Please design the cover over the index finger's side of a prosthetic hand's back. Coordinates: x from the wrist to the fingers, y to the thumb, z out of the back.

The hand's outer surface is 39.5 mm from the middle and 18 high at x 10, and 46.5 and 18.5 at x 72. The next panel's seam runs from y 19 at x 4 to y 22 at x 86. The palm's cover ends at z −9.7. At x 4 the wrist flange has a pocket, centred at y 26, z 5.5: 6.1 wide, 2.9 high, 2.75 deep. A printed block under the knuckle has its top at z 8.3; an M2 screw comes up through it at x 75.3, y 25.9 and also holds that block down. A knock on the finger pulls on this screw with 310 N.

The finger is 20.6 wide, centred at y 33, and turns by 90° palmward about x 88, z 0. Straight, its root reaches 8.5 behind this axis and 12.3 above it. No screw may show. 30 a year.

The panel is a thin, curved, visible shell with a loaded thread in it. PA12, printed in nylon powder and painted, gives both without a mould.

The wall is 1.6 mm and follows the hand's surface, with a 0.2 mm gap to the seam line. At the wrist a tongue, 5.6 × 2.4 mm and 2.5 mm long, hooks into the flange's pocket with 0.25 mm of play round it, so one screw at the other end is enough. A print can stray by 0.3 mm over the 71 mm from the flange to the screw. An edge right at x 4 would have no gap for this, and the tongue's tip, with only 0.25 mm to the pocket's floor, too little as well. So the edge, the lug behind the tongue and the tongue itself all lie 0.3 mm further toward the fingers. The edge is at x 4.3, the tip has 0.55 mm, and 2.2 mm of the tongue still lies in the pocket.

That screw comes from below and stays hidden. It ends in a threaded insert, 4 mm long in a 3 mm hole, inside a 6.2 mm boss that stands on the knuckle block. The knock shears the nylon round the insert with at most 310 / (π × 3 × 4) = 8 MPa, which PA12 bears.

Round the knuckle the edge is scalloped to 11.5 mm radius, which clears the finger's 10.3 mm half width. On the thumb side, the wall beside the joint is cut away as well. These cuts alone would leave two points, one at the seam and one on the thumb side, that run out to nothing near x 85; the one at the seam would be under 0.8 mm wide from x 84 on, too thin to print well. So both end square at x 83.5, where each is still over 1 mm thick.

The model, in CadQuery:

```python
"""Index panel."""

import math
import cadquery as cq

SEAM = 0.4
M2 = 2
BOSS = 5.6
INSERT_LENGTH = 4  # heat-set inserts, in holes 1 over the thread
KNUCKLES = {"index": (88, 33, 0), "middle": (90, 11, 2), "ring": (90, -11, 2), "little": (88, -33, 0)}
KNUCKLE_CHEEK = 8.5
BLOCK_TOP = 8.3
BLOCK_SCREW = (-12.7, 7.1)
HAND_ROWS = [(-2, -34, 35, -21, 16, (2.8, 3), -5), (10, -38.5, 39.5, -25, 18, (3, 3.4), -5), (26, -43, 44, -27.5, 19.5, (3.4, 3.8), -5),
             (50, -46, 46.5, -25.5, 19.5, (3.6, 4.4), -5), (72, -46.5, 46.5, -20.5, 18.5, (3.8, 5), -5), (92, -46.5, 46.5, -18, 16.5, (3.8, 5), -5)]
SHELL = 1.6
FLANGE_FRONT = 4
FLANGE_GAP = 0.3  # from the flange to the panel's edge, for the stray of a print
PALM_SPLIT = -9.3
PANEL_FRONT = 86
POINT_END = 83.5  # the points beside the scallop end square here, before they get too thin to print
PANEL_SEAMS = [(-19, -22), (0, 0), (19, 22)]  # y at the wrist and at the knuckles
SCALLOP, SCALLOP_AHEAD = 11.5, 1.5
PANEL_LUGS = {"index": (26, 5.5), "middle": (9.5, 11.5), "ring": (-9.5, 11.5), "little": (-26, 5.5)}
PANEL_LUG_LENGTH = 4
PANEL_TONGUE = (2.5, 5.6, 2.4)
FAR = 200


def section(x, y0, y1, z0, z1, n, mid):
    """The outline across X at x: y0 to y1 wide at height mid, z0 to z1 high. n: 2 an ellipse, 3 full, 6 nearly square; (above, below)."""
    y, half, edges = (y0 + y1) / 2, (y1 - y0) / 2, []
    for high, power in zip((z1 - mid, z0 - mid), n):
        turns = [k * math.pi / 400 for k in range(401)]
        rise = [abs(math.sin(t)) ** (2 / power) if 0 < k < 400 else 0 for k, t in enumerate(turns)]
        fine = [cq.Vector(x, y + half * math.copysign(abs(math.cos(t)) ** (2 / power), math.cos(t)), mid + high * r) for t, r in zip(turns, rise)]
        run = [0]
        for a, b in zip(fine, fine[1:]):
            run.append(run[-1] + (b - a).Length)
        points = [fine[0]]
        for k in range(1, 12):
            s = run[-1] * k / 12
            i = sum(r <= s for r in run) - 1
            points.append(fine[i] + (fine[i + 1] - fine[i]) * ((s - run[i]) / (run[i + 1] - run[i])))
        points.append(fine[-1])
        ways = [cq.Vector(0, 0, math.copysign(run[-1] / 12, way * high)) for way in (1, -1)]
        edges.append(cq.Edge.makeSpline(points, tangents=ways, parameters=list(range(13)), scale=False))
    return cq.Wire.assembleEdges(edges)


def even(rows):
    """Rows at even steps, on curves that pass through the given ones and never overshoot them: a loft through uneven sections bulges."""
    flat = [(*r[:5], *r[5], r[6]) for r in rows]
    steps = [math.hypot(b[0] - a[0], max(abs(v - u) for u, v in zip(a[1:5], b[1:5]))) for a, b in zip(flat, flat[1:])]
    rates = [[(v - u) / h for u, v in zip(a, b)] for a, b, h in zip(flat, flat[1:], steps)]
    slopes = [rates[0], *([2 * p * q / (p + q) if p * q > 0 else 0 for p, q in zip(a, b)] for a, b in zip(rates, rates[1:])), rates[-1]]
    out, count = [], min(max(round(sum(steps) / 15), 20), 40)
    for i in range(count):
        s, k = i * sum(steps) / (count - 1), 0
        while k < len(steps) - 1 and s > steps[k]:
            s, k = s - steps[k], k + 1
        t, h = s / steps[k], steps[k]
        r = [(1 + 2 * t) * (1 - t) ** 2 * a + t * (1 - t) ** 2 * h * p + t * t * (3 - 2 * t) * b + t * t * (t - 1) * h * q for a, b, p, q in zip(flat[k], flat[k + 1], slopes[k], slopes[k + 1])]
        out.append((*r[:5], (r[5], r[6]), r[7]))
    return out


def skin(wall=0.0, past=1.0):
    """The outer body of the hand's shell, or the room that lies a wall's thickness inside it and runs past its open ends."""
    rows = HAND_ROWS
    if wall:
        near = [(rows[max(k - 1, 0)], rows[min(k + 1, len(rows) - 1)]) for k in range(len(rows))]
        rows = [(r[0], *(r[i] + wall * math.hypot(1, (b[i] - a[i]) / (b[0] - a[0])) * (1 if i % 2 else -1) for i in range(1, 5)), *r[5:]) for r, (a, b) in zip(rows, near)]
        first, last = rows[0], rows[-1]
        rows = [(first[0] - past, *first[1:]), *rows[1:-1], (last[0] + past, *last[1:])]
    return cq.Workplane(obj=cq.Solid.makeLoft([section(*r) for r in even(rows)]))


def block(xs, ys, zs):
    return cq.Workplane("XY", origin=(xs[0], ys[0], zs[0])).box(xs[1] - xs[0], ys[1] - ys[0], zs[1] - zs[0], centered=False)


finger = "index"

x, y, z = KNUCKLES[finger]
low_wrist, low_knuckle = PANEL_SEAMS[-1]
high_wrist, high_knuckle = 60, 60
start, gap = FLANGE_FRONT + FLANGE_GAP, SEAM / 2
lug_y, lug_z = PANEL_LUGS[finger]
length, width, height = PANEL_TONGUE
long_screw = (x + BLOCK_SCREW[0], y - BLOCK_SCREW[1], z + BLOCK_TOP)

fixings = block(
    (start - 1, start + PANEL_LUG_LENGTH), (lug_y - BOSS / 2, lug_y + BOSS / 2), (lug_z - height / 2, 30)
).union(cq.Workplane("XY", origin=long_screw).circle((BOSS + 0.6) / 2).extrude(20))

area = (
    cq.Workplane("XY", origin=(0, 0, PALM_SPLIT))
    .polyline([(start, low_wrist + gap), (PANEL_FRONT, low_knuckle + gap), (PANEL_FRONT, high_knuckle - gap), (start, high_wrist - gap)])
    .close()
    .extrude(40)
)
scallop = cq.Workplane("XY", origin=(x + SCALLOP_AHEAD, y, PALM_SPLIT)).circle(SCALLOP).extrude(30 - PALM_SPLIT)
cheek = cq.Workplane("XZ", origin=(x, y, z)).circle(KNUCKLE_CHEEK + 1.5).extrude(-y)

panel = (
    skin()
    .cut(skin(SHELL).cut(fixings))
    .intersect(area)
    .cut(scallop)
    .cut(cheek)
    .cut(block((x - 8, FAR), (y, 2 * y), (PALM_SPLIT, z)))
    .cut(block((POINT_END, FAR), (0, FAR), (PALM_SPLIT, 30)))  # blunts both points
)

# The tongue on the panel's wrist end
panel = panel.union(block((start - length, start), (lug_y - width / 2, lug_y + width / 2), (lug_z - height / 2, lug_z + height / 2)))
panel = panel.cut(cq.Workplane("XY", origin=long_screw).circle((M2 + 1) / 2).extrude(INSERT_LENGTH + 1.2))

result = panel
```
